This lever holds a drone's launch line at 130 N until someone behind the stand pulls a cord, with no more than 30 N, and it must not open by itself. It turns on an 8 mm sleeve in a gap 5 mm wide; the line's steel ring, 25 mm bore and 3 mm wire, lies on a flat rail 5 mm below the pivot's centre, with its rear about 14 mm ahead of it, and has to come free upward once released. Shut, the lever rests on an 8 mm sleeve 11 mm ahead of the pivot and 47 mm below it, and a 6 mm safety pin crosses it 33 mm below; open, it meets a round of 9 mm radius centred 36 mm behind and 15 mm below. Make 2,000 a year, for use outdoors.

I make it one flat lever of 4 mm stainless plate, laser-cut and tumbled. It runs free in the 5 mm gap, and the ring can slide on it with no coating to wear.

A horn stands up through the ring, 9 mm wide at its root. The wire pulls 3.5 mm below the pivot's centre, so the line itself turns the lever shut. At the root the horn sees only 130 x 3.5 / 54 = 8 MPa.

The tail is 14 mm wide, which brings its edge onto the stop sleeve, and the cord's hole is 75 mm below the pivot. The horn's rear face leans aft by 1 mm in 11, which keeps the ring down on the rail and lengthens the line's arm about the pivot to 3.5 + 14 / 11 = 4.8 mm. To open, the cord must beat the line's moment and the friction at ring and pivot: (130 x 4.8 + 0.3 x 130 x (16 + 4)) / 75 = 19 N.

The lever turns 43° before it meets the round. By then the horn's tip has sunk below the rail's top and the ring is free. The safety pin's hole is 6.6 mm, so the pin draws out without binding.

The model, in build123d:

```python
"""Trigger."""

from build123d import *

M5_CLEAR = 5.5
TUBE = 20
HEAD_EAR = 8
TRIGGER, TRIGGER_AT, TRIGGER_TAIL = 4, (-74, 15), (14, 75)  # thickness; pivot; width of the tail, and how far down the cord pulls
TRIGGER_HORN = (16, 9, 4)  # from the pivot to its rear face; width at the root; its tip over the pivot
SAFETY_DROP = 33
SAFETY_HOLES = (6.2, 6.6)
SPACER_HOLE = 8.2


def with_holes(outline, bolts, *others):
    with BuildSketch() as plate:
        add(outline)
        for places, d in ((bolts, M5_CLEAR), *others):
            for place in places:
                with Locations(place):
                    Circle(d / 2, mode=Mode.SUBTRACT)
    return plate.sketch


def trigger_outline():
    """Drawn about its pivot, with x aft along the rail. Pulled aft with 20 N, the tail draws the horn down through the ring."""
    (width, length), (reach, root, tip), floor = TRIGGER_TAIL, TRIGGER_HORN, TUBE / 2 - TRIGGER_AT[1] - 2
    with BuildSketch() as lever:
        Polygon((0, floor), (-reach, floor), (1 - reach, tip), (-3 - reach, tip), (-reach - root, floor), (-reach - root + 2, floor - 9), (0, floor - 20), align=None)
        fillet(lever.vertices().filter_by(lambda v: v.X < 0), 1.2)
        SlotCenterPoint((0, -length / 2), (0, 0), width)
        Circle(HEAD_EAR)
    return with_holes(lever.sketch, [(0, -length)], ([(0, 0)], SPACER_HOLE), ([(0, -SAFETY_DROP)], SAFETY_HOLES[1]))


outline = trigger_outline()
thickness = TRIGGER

with BuildPart() as piece:
    extrude(outline, amount=thickness, dir=(0, 0, 1))

result = piece.part
```
